A drone's satellite receiver and compass sit in a round housing on top of a mast, in full sun. Design its lower half, 3,000 a year. Heights are from the mast's flat top, which is 22 mm across and has two 2.1 mm holes, about 2 mm deep, 8 mm either side of the centre. The housing must always point the same way, since the compass depends on it.

The board is 41 mm across and 0.8 mm thick, its underside at 4.6 mm, with three 2.4 mm holes at 17.5 mm radius, one of them dead aft. The upper half is 46 mm across; its rim comes down to 5.5 mm and has a recess of 44.7 mm, 0.8 mm deep. Three 2.2 x 6.5 mm tapping screws, with heads 4.2 mm across, come from below and need 4.5 mm in the upper half. A 2.8 mm cable leaves forward, 3 mm up.

Sunlight decides the material: ASA keeps its strength and colour outdoors. The half is a moulded bowl, 46 mm across and 5.5 mm high with a 1.3 mm wall, parted at its rim.

Two tapered pegs under the floor, 2 mm at the root and 1.5 mm long, enter the mast's holes. They centre the housing and, with the cable notch forward, fix its heading while it is bonded. Three posts carry the board at 4.6 mm. The screw heads are sunk 3.4 mm into them from below. That leaves 1.2 mm under the board, and with the 0.8 mm board it gives the screws their 4.5 mm in the upper half. No screw hole opens to the sky.

A step 0.8 mm high stands inside the rim, 44.55 mm across. It centres the upper half with 0.15 mm of play in the diameter. The cable leaves through a 3 mm notch that is open to the rim, so the cable is laid in and the core can form it.

The model, in OpenSCAD:

```openscad
// Puck base.

$fn = 96;

TAPPING_CLEAR = 2.4;
MAST_CAP_T = 1.5;
PEG_D = 2;
PEG_X = 8;
PUCK_D = 46;
PUCK_WALL = 1.3;
PUCK_BASE_H = 5.5;
PUCK_ROUND = 4.5;
PUCK_LIP = 0.8;
LIP_PLAY = 0.15;
GPS_BOARD_Z = 4.6;
GPS_POST_R = 17.5;
GPS_CABLE_D = 3;
GPS_CABLE_Z = 3;
// for the heads of three screws in the underside
PUCK_SINK_D = 4.6;
PUCK_SINK_H = 3.4;

eps = 0.01;
ARC_STEPS = 24;

function polar(r, angle) = [r * cos(angle), r * sin(angle)];

function reversed(points) = [for (i = [len(points) - 1 : -1 : 0]) points[i]];

// Half section (radius, z) of one skin of the bowl, from the axis to the rim.
function bowl_skin(height, inset) =
    let (
        r = PUCK_ROUND - inset,
        lean = atan(0.3 / (height - inset)),
        x = PUCK_D / 2 - inset - 0.3 - r / tan(45 + lean / 2)
    )
    [
        [0, inset],
        for (i = [0 : ARC_STEPS])
            [x, inset + r] + polar(r, -90 + (90 - lean) * i / ARC_STEPS),
        [PUCK_D / 2 - inset, height]
    ];

GPS_POSTS = [for (a = [90, 210, 330]) polar(GPS_POST_R, a)];

// Half the puck: floor on z = 0, rim at height.
module bowl(height) {
    lip_r = (PUCK_D - PUCK_WALL - LIP_PLAY) / 2;
    rotate_extrude($fn = 192)
        polygon(concat(
            bowl_skin(height, 0),
            // the step that locates the dome
            [
                [lip_r, height],
                [lip_r, height + PUCK_LIP],
                [PUCK_D / 2 - PUCK_WALL, height + PUCK_LIP]
            ],
            reversed(bowl_skin(height, PUCK_WALL))
        ));
}

module puck_notch() {
    translate([0, -GPS_POST_R, 0])
        rotate([90, 0, 0])
            linear_extrude(PUCK_D / 4)
                hull()
                    for (z = [GPS_CABLE_Z, GPS_CABLE_Z + PUCK_BASE_H])
                        translate([0, z]) circle(d = GPS_CABLE_D);
}

difference() {
    union() {
        bowl(PUCK_BASE_H);
        for (p = GPS_POSTS)
            translate([p[0], p[1], 1])
                cylinder(h = GPS_BOARD_Z - 1, r1 = PUCK_SINK_D / 2 + 1.1, r2 = PUCK_SINK_D / 2 + 0.9);
        for (a = [0, 180])
            rotate([0, 0, a])
                translate([PEG_X, 0, -MAST_CAP_T])
                    cylinder(h = MAST_CAP_T + eps, r1 = PEG_D / 2 - 0.15, r2 = PEG_D / 2);
    }
    for (p = GPS_POSTS)
        translate([p[0], p[1], -eps]) {
            cylinder(h = PUCK_SINK_H + eps, r1 = PUCK_SINK_D / 2 + 0.05, r2 = PUCK_SINK_D / 2);
            cylinder(h = GPS_BOARD_Z + 2 * eps, d = TAPPING_CLEAR);
        }
    puck_notch();
}
```
